We need the driver's bench for a toy moon rover, 50,000 a year. It sits on the cabin floor under a fixed clear canopy, so it is seen but never touched.

Take the figure's upright axis, where it meets the floor, as datum, with x forward. A rib 1.2 mm high on the floor locates the bench: its outer outline is 43.7 x 64.7 mm with 4.35 mm corners, centred at x = 10.5. Lockers stand at x = -15, a console begins at x = 66.5, and the side walls are 40 mm out. The canopy's inside is 29.7 mm above the floor.

The figure goes on top. It is 22.5 mm tall and 27 mm wide, and reaches from x = -9.1 to 32.2. Its hollow underside is 16 mm fore and aft and 24 mm across.

The bench has to cover the floor's rib, carry the figure and look upholstered; it bears no load. ABS, injection moulded in a plain two-plate mould, suits that.

It is a shallow tray, 47 x 68 mm, open below with 1.5 mm walls. The hollow drops over the rib with 0.15 mm to spare on each side, so glue is all it needs. The cushion is 4 mm high, which leaves about 3 mm between helmet and canopy.

The backrest is 2 mm thick and 40 mm wide, and rises to 18 mm. It stands 0.7 mm behind the figure's back. A disc 14 mm across and 0.8 mm high enters the figure's hollow and places it to about 1 mm fore and aft; sideways it has to be centred when it is glued. Six rolls, 0.6 mm high, give the look of padding and draw straight out of the mould.

CAD program (build123d, mm):

```python
"""Seat. z = 0 is the cabin floor; the figure's axis is at x = -6, so each x here is 6 less than in the brief."""

from build123d import *

SIDES = (1, -1)  # left, right
TRIM_WALL = 1.5
DRAFT = 1
SEAT_REAR, SEAT_FRONT, SEAT_HALF, SEAT_H, BACK_HALF, BACK_H = -19, 28, 34, 4, 20, 18
ROLL_YS, ROLL_L, ROLL_W, ROLL_H = (19, 24, 29), 34, 2.6, 0.6
CREW_X = -6
HELMET_D = 17


def outline(*corners, inset=0):
    """A closed outline through corners (x, y) or (x, y, radius)."""
    area = sum(a[0] * b[1] - a[1] * b[0] for a, b in zip(corners, corners[1:] + corners[:1]))
    with BuildSketch() as shape:
        Polygon(*[c[:2] for c in (corners if area > 0 else corners[::-1])], align=None)
        for x, y, *radius in corners:
            if any(radius):
                fillet(shape.vertices().sort_by_distance((x, y, 0))[0], radius[0])
        if inset:
            offset(amount=-inset, kind=Kind.INTERSECTION)
    return shape.sketch


def panel(x0, x1, y0, y1, radius=0):
    return outline((x0, y0, radius), (x1, y0, radius), (x1, y1, radius), (x0, y1, radius))


def disc(x, y, d):
    with BuildSketch() as shape:
        with Locations((x, y)):
            Circle(d / 2)
    return shape.sketch


def oblong(x, y, length, width, angle=0):
    with BuildSketch() as shape:
        with Locations((x, y)):
            SlotOverall(length, width, rotation=angle)
    return shape.sketch


def drafted(shape, z0, z1, draft=DRAFT, edge=0):
    """A sketch raised or sunk from z0 to z1; it narrows by the draft and its far edge is rounded."""
    with BuildPart() as block:
        extrude(shape, abs(z1 - z0), taper=draft)
        if edge:
            fillet(block.faces().sort_by(Axis.Z)[-1].edges(), edge)
    return Pos(0, 0, z0) * (block.part if z1 > z0 else block.part.mirror(Plane.XY))


def seat_plan(inset=0):
    return panel(SEAT_REAR + inset, SEAT_FRONT - inset, inset - SEAT_HALF, SEAT_HALF - inset, 6 - inset)


with BuildPart() as seat:
    add(drafted(seat_plan(), 0, SEAT_H, 3, 2))
    add(drafted(seat_plan(TRIM_WALL), 0, SEAT_H - TRIM_WALL, 3, 0.5), mode=Mode.SUBTRACT)
    add(drafted(oblong(SEAT_REAR + 2.2, 0, 2 * BACK_HALF, 2, 90), SEAT_H - 1, BACK_H))
    for side in SIDES:  # cushion rolls
        for y in ROLL_YS:
            add(drafted(oblong((SEAT_REAR + SEAT_FRONT) / 2 + 2, side * y, ROLL_L, ROLL_W), SEAT_H, SEAT_H + ROLL_H, 30))
    add(drafted(disc(CREW_X, 0, HELMET_D - 2 * TRIM_WALL), SEAT_H, SEAT_H + 0.8, 10))  # locates the cosmonaut

result = seat.part
```
